The propeller of a small drone has two blades that swing freely, and this piece joins them to the shaft; z is measured from the arm's underside. The shaft is 1.5 mm across, ends at z 19.3 and has a notch 0.3 mm deep and 1.2 mm long at z 17.3; below it a fixed 6 mm boss ends at z 14.4, and the rotor can sink by 0.25 mm. The blades' eyes have 2.8 mm bores 6.2 mm each side of the axis, are 2.2 mm high about z 21.75 and 7.2 mm across, and are covered from above by a separate plate whose underside is at z 23. On the axis the plate has a 4.8 mm boss that reaches down to z 22.5, with a 1.2 mm tapping screw through it, and over each bore a recess 2.7 mm wide and 0.6 mm deep. Each blade pulls outward with about 10 N at 7,650 rpm, thrust is 0.45 N and torque 3.8 mN m, 9 at a jam. Owners take the blades off at home; 400,000 a year.

The blade pins are part of the moulding, so there are no loose pins to lose when a blade is changed. They are 2.6 mm thick. Even standing free, 10 N at 1.25 mm gives 12.5 / 1.73 = 7 MPa in the ABS, and their tips rise 0.55 mm past z 23 to be held by the plate as well.

The pins stand on a 20 x 8 mm bar, 1.5 mm thick, whose face at z 20.5 gives the eyes 0.15 mm above and below. A 4.6 mm post between them takes the plate's screw and clears the swinging eyes by 0.3 mm.

The neck reaches down to z 14.7, so it stays just clear of the boss when the rotor sinks, and takes in 4.6 mm of shaft in a 1.56 mm bore. A slip fit lets the hub come off again. A cross screw through a small side boss puts its point in the shaft's notch; its hold at a jam depends on tightening and has to be tested.

The model, in build123d:

```python
"""Hub. Slips on the shaft; the cross screw's point stands in the shaft's notch, and takes torque and thrust."""

import math
from build123d import *

WALL = 0.9
DRAFT = 0.75
SIDES = (1, -1)
SMALL_PILOT = 0.95
STUD_D = 2.8
SHAFT_D, SHAFT_Z = 1.5, (1.6, 19.3)
NOTCH_Z = 17.3
HUB_TOP, HUB_LENGTH, HUB_W, PLATE_T, HUB_GAP = 24.5, 20, 8, 1.5, 2.5
NECK = [(6, 17.4), (4.6, 14.7)]  # diameter, lower end
CROSS_BOSS, PIN_RECESS = 3.7, 0.6
BLADE_PIVOT = 6.2
BLADE_PIN_D = 2.6


def anticlockwise(corners):
    area = sum(a[0] * b[1] - b[0] * a[1] for a, b in zip(corners, [*corners[1:], corners[0]]))
    return list(corners) if area > 0 else list(corners)[::-1]


def outline(corners):
    """A sketch through corners (x, y) or (x, y, radius)."""
    corners, turns = anticlockwise(corners), []
    for before, corner, after in zip([corners[-1], *corners], corners, [*corners[1:], corners[0]]):
        at = Vector(*corner[:2])
        back, on = (Vector(*before[:2]) - at).normalized(), (Vector(*after[:2]) - at).normalized()
        if len(corner) == 2:
            turns.append([at])
            continue
        half, r = math.acos(back.dot(on)) / 2, corner[2]
        turns.append([at + back * (r / math.tan(half)), at + (back + on).normalized() * (r / math.sin(half) - r), at + on * (r / math.tan(half))])
    edges = []
    for turn, following in zip(turns, [*turns[1:], turns[0]]):
        if len(turn) == 3:
            edges.append(Edge.make_three_point_arc(*turn))
        if (following[0] - turn[-1]).length > 1e-6:
            edges.append(Edge.make_line(turn[-1], following[0]))
    return Face(Wire(edges))


def disc(at, d):
    return Face(Wire.make_circle(d / 2, Plane((at[0], at[1], 0))))


def box(x0, x1, y0, y1, r=0):
    return [(x, y, r) if r else (x, y) for x, y in ((x0, y0), (x1, y0), (x1, y1), (x0, y1))]


def centred(w, h, r=0, at=(0, 0)):
    return box(at[0] - w / 2, at[0] + w / 2, at[1] - h / 2, at[1] + h / 2, r)


def pad(sketch, z0, z1, draft=0.0, mode=Mode.ADD, on=Plane.XY):
    """Extrudes a sketch from z0 to z1, narrowing by the draft as it goes."""
    sketch = outline(sketch) if isinstance(sketch, list) else sketch
    solid = extrude(sketch, abs(z1 - z0), taper=draft, mode=Mode.PRIVATE)
    add(on.location * Pos(0, 0, z0) * (solid if z1 > z0 else solid.mirror(Plane.XY)), mode=mode)


def cut(sketch, z0, z1, draft=0.0, on=Plane.XY):
    pad(sketch, z0, z1, draft, Mode.SUBTRACT, on)


def spin(corners, mode=Mode.ADD, on=Plane.XY):
    """Revolves a half section (radius, z) about z."""
    add(on.location * revolve(Plane.XZ * outline(corners), Axis.Z, mode=Mode.PRIVATE), mode=mode)


def pilot(at, d, z0, z1, on=Plane.XY):
    """A screw's blind pilot hole from z0, with its lead-in."""
    way = math.copysign(1, z1 - z0)
    spin([(0, z0 - way), (d / 2 + 0.25, z0 - way), (d / 2 + 0.25, z0), (d / 2, z0 + 0.3 * way), (d / 2, z1), (0, z1)], Mode.SUBTRACT, Plane(on.location * Pos(at[0], at[1])))


HUB_LOW = HUB_TOP - PLATE_T - HUB_GAP
PLATE_LOW = HUB_TOP - PLATE_T
HUB_SCREW_Z = HUB_TOP - 1.1
HUB_JOINT = HUB_SCREW_Z - WALL
CROSS_PLANE = Plane((0, 0, NOTCH_Z), x_dir=(0, 1, 0), z_dir=(1, 0, 0))


def hub_plan():
    return centred(HUB_LENGTH, HUB_W, 3.3)


(wide, step), (narrow, low), r = *NECK, BLADE_PIN_D / 2
with BuildPart() as hub:
    pad(hub_plan(), HUB_LOW - PLATE_T, HUB_LOW)
    fillet(hub.edges().group_by(Axis.Z)[0], 0.4)
    spin([(0, low), (narrow / 2 - 0.05, low), (narrow / 2, step), (wide / 2 - 0.1, step), (wide / 2, HUB_LOW - 1), (2.3, HUB_LOW - 1), (2.3, HUB_JOINT), (0, HUB_JOINT)])
    pad(box(0, CROSS_BOSS, -STUD_D / 2, STUD_D / 2, 0.4), HUB_LOW - 1, NOTCH_Z - STUD_D / 2, DRAFT)
    pilot((0, 0), SHAFT_D + 0.06, low, SHAFT_Z[1])
    pilot((0, 0), SMALL_PILOT, HUB_JOINT, SHAFT_Z[1])
    cut(disc((0, 0), SMALL_PILOT), 0, CROSS_BOSS + 1, on=CROSS_PLANE)
    for s in SIDES:  # blade pins
        tip = PLATE_LOW + PIN_RECESS - 0.05
        spin([(0, HUB_LOW - 1), (r, HUB_LOW - 1), (r - 0.04, tip - 0.3), (r - 0.3, tip), (0, tip)], on=Plane((s * BLADE_PIVOT, 0, 0)))

result = hub.part
```
